Keep spatter and fingers off a positioner's drive while leaving it visible. Measure back from the front face of the upright plate that carries the drive, and up from the shaft. The upright is 24.5 mm thick and 400 mm wide, with its top at +190 mm; that edge has M6 threads 12.25 mm back, at 0 and ±170 mm across. The base lies at −190 mm and ends 281 mm back. Stiffening plates reach 270 mm back and up to +90 mm. The motor's round end, 110 mm in diameter, runs from 255 to 302 mm back, and the motor must lose its heat. Separate 4 mm side walls stand against the upright's edges. The yearly need is 100.

Seeing the drive calls for a clear sheet, and polycarbonate takes knocks. I use 4 mm, cut on a router, because a laser chars and browns polycarbonate, and bent hot over a form in two lines, which needs no mould at this volume.

The sheet rests on the upright's top, runs level to 121 mm, slopes down to +100 mm at 279 mm, and drops to the base. That clears the stiffening plates. It is 408 mm wide, so it also covers the edges of both side walls, which are cemented to it.

The motor's end pokes out through a 118 mm hole with 4 mm of air round it, so the cover needn't be longer. Ten slots of 90 × 8 mm, six low and four high, let cool air in below and warm air out above.

The M6 screws pass through 8.5 mm holes, with 12 mm washers under their heads, since a 10 mm head alone would bear on a rim of only 0.75 mm. Over the 340 mm between the outer screws the sheet grows about 0.9 mm in 40 degrees, and tight holes would crack.

The part in build123d (millimetres):

```python
"""Head cover. X runs back from the upright's front face, Y up from the shaft, and Z across."""

from collections import namedtuple
from build123d import *

CUT = Mode.SUBTRACT
X, Y, Z = Vector(1, 0, 0), Vector(0, 1, 0), Vector(0, 0, 1)
GROUND = 0.5  # comes off the upright's 25 mm plate after welding


def facing(normal, x=0, y=0, z=0, across=None):
    """A place on a face: its Z is the face's normal."""
    return Plane((x, y, z), x_dir=across or (Y if abs(normal.X) > 0.9 else X), z_dir=normal).location


def grid(xs, ys):
    return [(x, y) for x in xs for y in ys]


def raised(spots, height):
    return [spot * Pos(0, 0, height) for spot in spots]


Servo = namedtuple("Servo", "frame corner flange body length cap pilot circle screw shaft reach sockets")
SERVO_180 = Servo(180, 232, 17, 141, 188, 110, 114.3, 200, 12, 35, 79, ((70, 94), (120, 94)))
DRIVE_H = 190
UPRIGHT_T = 25 - GROUND
UPRIGHT_W = 400
COVER_T, COVER_R, COVER_HOLE = 4, 4, 8.5
HEAD_HOOD = [(-5, DRIVE_H), (121, DRIVE_H), (279, 100), (279, -DRIVE_H)]
HEAD_HOOD_SCREWS = (-170, 0, 170)


def rod(d, z0, z1, *spots, mode=Mode.ADD):
    """A cylinder from z0 to z1 along the Z of each spot."""
    with Locations(*raised(spots or [Pos()], (z0 + z1) / 2)):
        Cylinder(d / 2, abs(z1 - z0), mode=mode)


def holes(d, depth, spots):
    rod(d, -depth, 0, *spots, mode=CUT)


def prism(sketch, z0, z1, face=Pos(), taper=0, mode=Mode.ADD):
    """The sketch, laid on the face and drawn out from z0 to z1."""
    start = face * Pos(0, 0, z0)
    way = Plane(start).z_dir * (1 if z1 > z0 else -1)
    profiles = [f if f.normal_at().dot(way) > 0 else -f for f in (start * sketch).faces()]
    return extrude(profiles, abs(z1 - z0), taper=taper, mode=mode)


def outline(*points):
    """A polygon through (x, y) or (x, y, corner radius)."""
    with BuildSketch(mode=Mode.PRIVATE) as shape:
        Polygon(*[p[:2] for p in points], align=None)
        for x, y, r in (p for p in points if len(p) == 3):
            fillet(shape.vertices().sort_by_distance((x, y, 0))[0], r)
    return shape.sketch


def slots(length, width, at=((0, 0),), angle=0):
    with BuildSketch(mode=Mode.PRIVATE) as shape:
        with Locations(*at):
            SlotOverall(length, width, rotation=angle)
    return shape.sketch


def folded(points, outward=1):
    """The section of a cover sheet that lies on the left of the line through the points, or on its right."""
    points = [Vector(p) for p in points]
    ways = [(b - a).normalized() for a, b in zip(points, points[1:])]
    near, far = [], []
    for p, a, b in zip(points, ways[:1] + ways, ways + ways[-1:]):
        q, turn = p + Z.cross(a + b) * (outward * COVER_T / (1 + a.dot(b))), a.cross(b).Z * outward
        near.append((p.X, p.Y, COVER_R + COVER_T * (turn > 0)) if turn else (p.X, p.Y))
        far.append((q.X, q.Y, COVER_R + COVER_T * (turn < 0)) if turn else (q.X, q.Y))
    return outline(*near, *far[::-1])


def head_cover_openings():
    with BuildSketch(mode=Mode.PRIVATE) as openings:
        Circle(SERVO_180.cap / 2 + 4)
        add(slots(90, 8, grid((-150, -130, -110, 60, 80), (-120, 120)), 90))  # vents
    return openings.sketch


with BuildPart() as cover:
    prism(folded(HEAD_HOOD), -UPRIGHT_W / 2 - COVER_T, UPRIGHT_W / 2 + COVER_T)
    holes(COVER_HOLE, COVER_T, [facing(Y, UPRIGHT_T / 2, DRIVE_H + COVER_T, z) for z in HEAD_HOOD_SCREWS])
    prism(head_cover_openings(), 0, COVER_T, facing(X, HEAD_HOOD[-1][0]), mode=CUT)

result = cover.part
```
